Please design the deck that takes the sealing force under the drawer of a microplate sealer. Datum: press axis at x 0, y 0, with y to the rear, and the deck's top face at z 0.

- Two linear-guide carriages, each 27 × 45.4 mm, sit on top at x ±28, y 0. Each has four M3 threads, 3.5 mm deep, on a 20 mm square. The drawer's rails run through them, so the seats must be flat and level.
- Frame walls, 6 mm thick, have their inner faces at x ±51. The deck holds them apart and square.
- At the end of its outward travel, a block on the drawer runs against the deck's rear edge at y +61, with 39 N.

The press pushes down with at most 260 N, half on each carriage. Room: forward to y −73, down to z −13, where the drive's screw heads pass. Indoors, 10 to 35 °C; 300 a year.

Between the walls the deck is a short beam, 102 × 122 × 10 mm, laser-cut from aluminium 6061-T6. Its two ends are milled to length, because they set the walls' distance and squareness.

Each carriage puts 130 N on it, 23 mm from a wall. Leaving out the width of two countersinks, the stress is 130 × 23 / (104 × 10² / 6) = 1.7 MPa, so strength doesn't set the thickness. The joints do: each end takes two M4 threads and two 6 mm dowels, and 10 mm leaves 2 mm of metal above and below a dowel.

The carriages are screwed on from below by countersunk M3 × 12 screws. I sink their heads 1 mm under the surface, so that they reach 3 mm into the 3.5 mm threads; flush heads would give only 2 mm.

The rear edge is left plain and straight as the drawer's stop. The underside stays 3 mm above the passing screw heads.

The model, in build123d:

```python
"""Deck, drawn with its underside at z 0; the brief's z 0 is the top face, here at z 10."""

from build123d import *

PLATE = 6
THICK = 10
PITCH = {3: 0.5, 4: 0.7, 5: 0.8, 8: 1, 10: 1}  # M8 and M10 are fine threads
CLEAR = {3: 3.4, 4: 4.5, 5: 5.5}
DOWEL_D, DOWEL_L = 6, 16
INNER = 51
PRESS_Y = 92
DECK_BACK = PRESS_Y + 61
DECK_SCREW_Y = (-34, 34)
DECK_DOWEL_Y = (-50, 50)
RAIL_X = 28
CARRIAGE_HOLES = 20
X, Y, Z = Vector(1, 0, 0), Vector(0, 1, 0), Vector(0, 0, 1)
SIDES = (-1, 1)
HIGH = (Align.CENTER, Align.CENTER, Align.MAX)


def on(x, y, z, out=Z, along=None):
    """A place whose z axis points along out."""
    return Location(Plane((x, y, z), x_dir=along or (Y if abs(out.X) else X), z_dir=out))


def square(pitch):
    return [(x * pitch / 2, y * pitch / 2) for x in SIDES for y in SIDES]


def slab(w, h, t, r=0, at=(0, 0), z=0, mode=Mode.ADD):
    """A rectangle with corners of radius r, extruded up from z."""
    with BuildSketch(Plane((*at, z))) as outline:
        RectangleRounded(w, h, r) if r else Rectangle(w, h)
    extrude(outline.sketch, t, mode=mode)


def bores(d, depth, places):
    with Locations(*places):
        Cylinder(d / 2, depth, align=HIGH, mode=Mode.SUBTRACT)


def taps(m, depth, places):
    """Blind threads, with the tap drill three pitches deeper."""
    bores(m, depth, places)
    bores(m - PITCH[m], depth + 3 * PITCH[m], places)


def sinks(m, places, deeper=0):
    """Clearance holes, countersunk for ISO 10642."""
    bores(CLEAR[m], THICK, places)
    with Locations(*places):
        Cone(0, 1.12 * m + deeper, 1.12 * m + deeper, align=HIGH, mode=Mode.SUBTRACT)


def reams(d, depth, places):
    """Blind reamed holes, drilled half a millimetre deeper."""
    bores(d, depth, places)
    bores(d - 0.2, depth + 0.5, places)


def edge_holes(screws, dowels=()):
    """M4 threads and dowel holes by which a cross plate is fixed between the side plates."""
    taps(4, 12, [on(s * INNER, y, THICK / 2, X * s) for s in SIDES for y in screws])
    if dowels:
        reams(DOWEL_D, DOWEL_L - PLATE + 1, [on(s * INNER, y, THICK / 2, X * s) for s in SIDES for y in dowels])


CARRIAGE_SCREWS = [(s * RAIL_X + x, y) for s in SIDES for x, y in square(CARRIAGE_HOLES)]

with BuildPart() as deck:
    slab(2 * INNER, 2 * (DECK_BACK - PRESS_Y), THICK)
    sinks(3, [on(x, y, 0, -Z) for x, y in CARRIAGE_SCREWS], deeper=1)
    edge_holes(DECK_SCREW_Y, DECK_DOWEL_Y)

result = deck.part
```
